At the rear of a servo motor one part holds the bearing, carries the encoder and centres the cover. Datum: the housing's rear face, plus forward; x and y from the axis.

1. Housing: 55 mm bore; M2 threads at (15.2, 25.6) and opposite; a 2 mm dowel at (-25.6, 15.2).
2. Bearing 26 x 8, from 0 to +8. It must slide, pushed forward by a washer 1.4 mm high. Radial load 101 N, preload 40 N.
3. Live phase cores reach back to +7.7 outside radius 19.
4. Shaft end, 9.6 mm across, passes through.
5. Encoder body: 45.8 mm pilot, seat at -3.5, two M2.5 screws at x = ±18. Two 2 mm dowels, 60° on from these at the same radius, locate its board.
6. Cover: lands on the housing; a recess 57.6 mm across and 1.8 mm deep, with pockets at the screws and the dowel, then a 52 mm bore to -7.
7. Both joints tight to IP67.
8. 50,000 a year.

All the turned fits share one axis, so one die casting in A380 carries them and is turned from both sides.

The forward spigot is 54.96 mm and the rear one 51.9 mm. Each has a groove for a 1 mm O-ring, squeezed to 0.8 mm. Between them a 1.5 mm flange lands on the housing. Three ears reach out to the two screws and the dowel.

The bearing bore is drawn at 26.01 mm, in the H7 band, so the outer ring can slide. It is deepened by 1.4 mm for the washer. Its boss is 33 mm across, and the web behind the phase cores is set back to -0.7, which leaves over 8 mm between it and them. The rim comes within 3.2 mm of them, though, and the bearing's boss within 2.5 mm. Six ribs, 2.5 mm thick, tie boss to rim and carry the bearing load across that web. The bosses for encoder screws and dowels stand on four of these ribs, where there is depth for thread and press fit. They rise to +5.5 and reach past radius 19, so they stop only 2.2 mm short of the phase cores' level.

CAD program (CadQuery, mm):

```python
"""Rear shield. z points forward and starts at the motor's mounting face: the housing's rear face, the brief's datum, lies at z = -85."""

import math
import cadquery as cq

SQUARE = 60
EDGE = 0.3  # edge break and lead-in
LEAD_IN = 0.5
SEAM_Z = -85
DOWEL_D = 2
STOCK = 0.4
CORE_DRAFT = 1.5
ROOT_R = 0.6  # at the roots of the ears and round the ribs
PLATE_HOLE = 2.4
REAR_BEARING, REAR_BEARING_Z = (10, 26, 8, 15.1), -85  # bore, outside, width, inner ring's outside; then the place of its rear face
WAVE_HIGH = 1.4
WAVE_Z = REAR_BEARING_Z - WAVE_HIGH
GROOVE_W = 1.4
GROOVE_DEPTH = 0.8
PLAY, COVER_PLAY = 0.04, 0.1  # off the diameter of a spigot
REAR_PLAY = 0.01
STATOR_D = 55
SHIELD_Z = -80.5
SHIELD_FLANGE_D, SHIELD_FLANGE_Z = 57, -86.5
EAR_AT = (15.2, 25.6)
EAR_R = 2.3
SHIELD_RIM_BORE = 49
SHIELD_RING_Z = -82.7
SHIELD_BOSS_D, SHIELD_BOSS_Z = 33, -76.8
SHIELD_WEB_Z, SHIELD_BACK_Z = -85.7, -88.5
SHIELD_HOLE = 12
SHIELD_RIB_T, SHIELD_RIBS = 2.5, 6
SPIGOT_D, SPIGOT_Z, SPIGOT_RING_Z = 52, -91.5, -89.1
ENCODER_SEAT_D = 46
MOUNT_R, MOUNT_BOSS_D, MOUNT_BOSS_Z = 18, 6, -79.5
MOUNT_D = 2.5
MOUNT_THREAD = 5
GUIDE_LENGTH = 16
GUIDE_Z = -100
PITCH = {2: 0.4, 2.5: 0.45, 3: 0.5, 4: 0.7}


def lean(height, degrees):
    return abs(height) * math.tan(math.radians(degrees))


def polar(radius, degrees):
    return radius * math.cos(math.radians(degrees)), radius * math.sin(math.radians(degrees))


def turned_by(point, degrees):
    return polar(math.hypot(*point), math.degrees(math.atan2(point[1], point[0])) + degrees)


def drilled(d, thread):
    """Depth of the tap drill under a blind thread."""
    return thread + 2 * PITCH[d]


EARS = [turned_by(EAR_AT, 90 * k) for k in range(3)]
SHIELD_SCREWS, DOWEL_AT = EARS[::2], EARS[1]
MOUNTS = [(-MOUNT_R, 0), (MOUNT_R, 0)]
GUIDES = [turned_by(mount, 360 / SHIELD_RIBS) for mount in MOUNTS]


def revolved(*points):
    """A section of (radius, z) points, revolved about z."""
    return cq.Workplane("XZ").polyline(points).close().revolve(360, (0, 0, 0), (0, 1, 0))


def ring_groove(radius, z, play=PLAY):
    """Section points of an O-ring groove in a spigot, toward -z."""
    root = radius + play / 2 - GROOVE_DEPTH
    return [(radius, z + GROOVE_W / 2), (root, z + GROOVE_W / 2), (root, z - GROOVE_W / 2), (radius, z - GROOVE_W / 2)]


def tapped_hole(d, thread):
    """A blind tapped hole from z = 0 up, with the tap drill's run-on."""
    core, depth = (d - PITCH[d]) / 2, drilled(d, thread)
    return revolved((0, 0), (d / 2, 0), (d / 2, thread), (core, thread), (core, depth), (0, depth + lean(core, 20)))


def shield_casting():
    rim, spigot, seat = STATOR_D / 2 + STOCK, SPIGOT_D / 2 + STOCK, REAR_BEARING[1] / 2 - STOCK
    slope = 0.3  # draft over the height of each wall
    flange = (
        cq.Sketch()
        .circle(SHIELD_FLANGE_D / 2)
        .push(EARS)
        .circle(EAR_R)
        .reset()
        .clean()
        .vertices()
        .filter(lambda v: any(abs(math.dist((v.X, v.Y), ear) - EAR_R) < 0.01 for ear in EARS) and math.hypot(v.X, v.Y) < SHIELD_FLANGE_D / 2 + 0.01)
        .fillet(ROOT_R)
        .reset()
    )
    flange_height = SEAM_Z - SHIELD_FLANGE_Z + 2 * STOCK
    casting = (
        cq.Workplane("XY", origin=(0, 0, SHIELD_FLANGE_Z - STOCK))
        .placeSketch(flange)
        .extrude(flange_height, taper=2 * CORE_DRAFT)
        .moveTo(0, 0)
        .circle(spigot)
        .cutBlind(flange_height)
    )
    casting = casting.union(
        revolved((seat, SHIELD_BOSS_Z), (SHIELD_BOSS_D / 2, SHIELD_BOSS_Z), (SHIELD_BOSS_D / 2 + slope, SHIELD_WEB_Z),
                 (SHIELD_RIM_BORE / 2 - slope, SHIELD_WEB_Z), (SHIELD_RIM_BORE / 2, SHIELD_Z), (rim, SHIELD_Z), (rim + slope, SEAM_Z + STOCK),
                 (rim + slope, SHIELD_FLANGE_Z - STOCK), (spigot + slope, SHIELD_FLANGE_Z - STOCK), (spigot, SPIGOT_Z - STOCK),
                 (ENCODER_SEAT_D / 2 - STOCK, SPIGOT_Z - STOCK), (ENCODER_SEAT_D / 2 - STOCK - slope, SHIELD_BACK_Z - STOCK),
                 (SHIELD_HOLE / 2 - STOCK, SHIELD_BACK_Z - STOCK), (SHIELD_HOLE / 2 - STOCK - slope, WAVE_Z + STOCK), (seat - slope, WAVE_Z + STOCK))
    )
    casting = casting.edges("%CIRCLE").filter(lambda e: abs(e.Center().z - SHIELD_WEB_Z) < 0.01).fillet(1)

    rib_top = SHIELD_Z - 1.5
    ribs = (
        cq.Workplane("XY", origin=(0, 0, SHIELD_WEB_Z))
        .polarArray((SHIELD_BOSS_D + SHIELD_RIM_BORE) / 4, 0, 360, SHIELD_RIBS)
        .rect((SHIELD_RIM_BORE - SHIELD_BOSS_D) / 2 + 2, SHIELD_RIB_T)
        .extrude(rib_top - SHIELD_WEB_Z, taper=2 * CORE_DRAFT)
    )
    # the feet of the ribs, which run on up the walls, and the ends of their tops
    casting = (
        casting.union(ribs)
        .edges()
        .filter(lambda e: (e.geomType() == "LINE" and abs(e.Center().z - SHIELD_WEB_Z) < 0.01)
                or (e.geomType() == "CIRCLE" and abs(e.Center().z - rib_top) < 0.01))
        .fillet(ROOT_R)
    )
    bosses = (
        cq.Workplane("XY", origin=(0, 0, SHIELD_WEB_Z))
        .pushPoints(MOUNTS + GUIDES)
        .circle(MOUNT_BOSS_D / 2)
        .extrude(MOUNT_BOSS_Z - SHIELD_WEB_Z, taper=2 * CORE_DRAFT)
    )
    return casting.union(bosses)


rim, spigot, seat = (STATOR_D - PLAY) / 2, (SPIGOT_D - COVER_PLAY) / 2, (REAR_BEARING[1] + REAR_PLAY) / 2
shield = shield_casting().intersect(
    revolved((seat + EDGE, SHIELD_BOSS_Z), (rim - LEAD_IN, SHIELD_BOSS_Z), (rim - LEAD_IN, SHIELD_Z), (rim, SHIELD_Z - LEAD_IN), *ring_groove(rim, SHIELD_RING_Z),
             (rim, SEAM_Z), (SQUARE, SEAM_Z), (SQUARE, SHIELD_FLANGE_Z), (spigot, SHIELD_FLANGE_Z), *ring_groove(spigot, SPIGOT_RING_Z, COVER_PLAY),
             (spigot, SPIGOT_Z + LEAD_IN), (spigot - LEAD_IN, SPIGOT_Z), (ENCODER_SEAT_D / 2 + EDGE, SPIGOT_Z), (ENCODER_SEAT_D / 2, SPIGOT_Z + EDGE),
             (ENCODER_SEAT_D / 2, SHIELD_BACK_Z), (SHIELD_HOLE / 2, SHIELD_BACK_Z), (SHIELD_HOLE / 2, WAVE_Z), (seat, WAVE_Z), (seat, SHIELD_BOSS_Z - EDGE))
)
for x, y in MOUNTS:
    shield = shield.cut(tapped_hole(MOUNT_D, MOUNT_THREAD).translate((x, y, SHIELD_BACK_Z)))
shield = (
    shield.copyWorkplane(cq.Workplane("XY", origin=(0, 0, SHIELD_BACK_Z)))
    .pushPoints(GUIDES)
    .circle(DOWEL_D / 2)
    .cutBlind(GUIDE_Z + GUIDE_LENGTH - SHIELD_BACK_Z + 1)
    .copyWorkplane(cq.Workplane("XY", origin=(0, 0, SEAM_Z)))
    .pushPoints(SHIELD_SCREWS)
    .hole(PLATE_HOLE)
    .pushPoints([DOWEL_AT])
    .hole(DOWEL_D + 0.1)
)

result = shield
```
